Our spray unit needs its visible outlet, which also clamps the atomiser. Datum: midway between the end faces of two tank bosses, 4.8 mm across, 26.4 apart, with 1.75 mm pilots. "Out" points away from the tank, "down" to the glass.

The atomiser's outer seal is a 9/15 mm silicone ring, 1.5 mm thick, to be squeezed to 1.2. Its squeezed face is centred 2.4 mm in and 1.55 mm down, and faces out, tilted 30 degrees down. The seal sits in an oval socket on the tank, 19 mm wide and 17.2 mm high outside, centred 0.8 mm down; the socket's rim ends 0.3 mm behind the squeezed face, and reaches 1.5 mm out at most. The mist is up to 7.8 mm wide. The housing's opening is 35.8 mm wide; its sill lies 11.65 mm down, and its back edge, with 4.15 mm corners, 12 mm in. The housing's side is 2 mm out as far as 1.5 mm down, and leans in from there to 0 at the sill; its deck is 16.5 mm up. The tank lid's top is 13.5 mm up. Stay within 9 mm out. Wet, knocked about; 100,000 a year.

One black ABS moulding fills the opening, and wraps over the housing's shoulder. The gap each side is 0.15 mm at the back, and draft widens it to 0.3 mm or more at the housing's side. It has 1.6 mm walls and stands 3.4 mm out. Behind the front only the top runs back, 11.9 mm in, thins to 1.2 mm at its back edge, and passes over the tank lid.

Inside, a spigot ends in a ring tilted 30 degrees that presses the seal to 1.2 mm. Two 2.2 mm screws in counterbored holes pull it onto the tank's bosses, so the bosses set the squeeze.

The outlet widens from 9 to 11.5 mm at the face. Its floor falls about 22 degrees outward. The mist falls at 30, so its lowest edge may graze the lip by about 0.7 mm; that is to be tested.

The mould opens straight outward, and its parting follows the top's tapered underside.

The part in FreeCAD (millimetres):

```python
"""Nozzle block. Wraps the housing's shoulder. Its spigot squeezes the atomiser's seals and leads the mist out.

The brief's datum is at (-62.9, 9.5, 57.5); out is -x, and down to the glass is -z.
"""

import math
import FreeCAD as App
import Part
from FreeCAD import Vector

HEIGHT = 93
NOZZLE_Y, NOZZLE_Z, BLOCK_W = 9.5, 57.5, 35.5
BLOCK_X, BLOCK_BACK_X, BLOCK_Z, BLOCK_TOP = -66.3, -51, 46, 75
BLOCK_CORNER, BLOCK_SHOULDER, OUTLET_D, OUTLET_Z = 4, 4.5, 11.5, 54.5
THIN = 1.6
DRAFT = 0.6
SHUT_OFF = 4  # lean in degrees of edges along which a mould's halves shut on each other
SMALL_CLEAR_D = 2.5
MESH_T = 0.7
WASHER_GAP = 1.2
SPRAY_TILT = 30
SEAT_X = -57.8
WASHER_RS = (4.5, 7.5)
BLOCK_RIM_X, BLOCK_SCREW_Y, BLOCK_SCREW_X = -60.8, 13.2, -62.9


def side(x, y, z):
    """The placement at a point whose z axis points to -x."""
    return App.Placement(Vector(x, y, z), App.Rotation(Vector(0, -1, 0), Vector(0, 0, 1), Vector(-1, 0, 0), "ZXY"))


def lean(height, draft=DRAFT):
    return abs(height) * math.tan(math.radians(draft))


def peg(points, root, tip, d, draft=DRAFT):
    """Round bosses or cored holes from root to tip: d across at the tip, wider at the root by the draft."""
    length = abs(tip - root)
    axis = Vector(tip - root, 0, 0)
    if draft:
        return [Part.makeCone(d / 2 + lean(length, draft), d / 2, length, Vector(root, y, z), axis) for y, z in points]
    return [Part.makeCylinder(d / 2, length, Vector(root, y, z), axis) for y, z in points]


def oblong(x, at, w, h):
    y, z = at
    corners = [(-1, -1), (1, -1), (1, 1), (-1, 1), (-1, -1)]
    return Part.makePolygon([Vector(x, y + i * w / 2, z + j * h / 2) for i, j in corners])


def bar(at, w, h, root, tip):
    """A rib, pad or pocket from root to tip: w x h at the tip, larger at the root by the draft."""
    more = lean(tip - root)
    return Part.makeLoft([oblong(root, at, w + 2 * more, h + 2 * more), oblong(tip, at, w, h)], True, True)


BLOCK_SCREWS = [(NOZZLE_Y + s * BLOCK_SCREW_Y, NOZZLE_Z) for s in (1, -1)]
SEAT = App.Placement(
    Vector(SEAT_X, NOZZLE_Y, NOZZLE_Z),
    App.Rotation(Vector(0, 1, 0), -SPRAY_TILT) * side(0, 0, 0).Rotation,
)  # its z axis is the spray's
CLAMP = SEAT * App.Placement(Vector(0, 0, 2 * WASHER_GAP + MESH_T), App.Rotation())


def block_form(inset):
    """The nozzle block's skin as a solid, set in all round."""
    less = 2 * (inset + lean(BLOCK_BACK_X - BLOCK_X))
    front_x = BLOCK_X + inset
    form = bar((NOZZLE_Y, (BLOCK_Z + BLOCK_TOP) / 2), BLOCK_W - less, BLOCK_TOP - BLOCK_Z - less, BLOCK_BACK_X, front_x)
    front = [e for e in form.Edges if abs(e.CenterOfMass.x - front_x) < 0.01]
    shoulder = max(front, key=lambda e: e.CenterOfMass.z)
    return form.makeFillet(BLOCK_SHOULDER - inset, [shoulder])


def block_back():
    """Behind its rim only the block's top goes on, and tapers from below."""
    under = BLOCK_TOP - THIN - 0.3
    points = [(BLOCK_RIM_X, 0), (0, 0), (0, under + lean(BLOCK_RIM_X, SHUT_OFF)), (BLOCK_RIM_X, under), (BLOCK_RIM_X, 0)]
    profile = Part.makePolygon([Vector(x, NOZZLE_Y - 60, z) for x, z in points])
    return Part.Face(profile).extrude(Vector(0, 120, 0))


def block_plan():
    """The block's outline from above, with its two round back corners."""
    width = BLOCK_W + 0.1
    plan = Part.makeBox(30, width, 2 * HEIGHT, Vector(BLOCK_BACK_X - 30, NOZZLE_Y - width / 2, 0))
    upright = [e for e in plan.Edges if abs(e.Length - 2 * HEIGHT) < 0.01]
    return plan.makeFillet(BLOCK_CORNER, upright)


def funnel(clamp_r, face_d):
    """From a circle on the atomiser's outer seal to one in the block's face."""
    clamp = Part.Wire(Part.makeCircle(clamp_r))
    clamp.Placement = CLAMP
    face = Part.Wire(Part.makeCircle(face_d / 2))
    face.Placement = side(BLOCK_X, NOZZLE_Y, OUTLET_Z)
    return Part.makeLoft([clamp, face], True, True)


def block_holes():
    """The outlet, which falls toward the glass, and the two counterbored screw holes."""
    return [
        funnel(WASHER_RS[0], OUTLET_D),
        *peg(BLOCK_SCREWS, BLOCK_X, BLOCK_SCREW_X - 1.3, 4.6, 0),
        *peg(BLOCK_SCREWS, BLOCK_X, BLOCK_SCREW_X, SMALL_CLEAR_D, 0),
    ]


block = block_form(0)
block = block.cut(block_form(THIN)).cut(block_back())
block = block.common(block_plan())
block = block.fuse([funnel(WASHER_RS[1], OUTLET_D + 4.8), *peg(BLOCK_SCREWS, BLOCK_X + THIN, BLOCK_SCREW_X, 7)])
block = block.removeSplitter()
block = block.cut(block_holes())

result = block
Part.show(result)
```
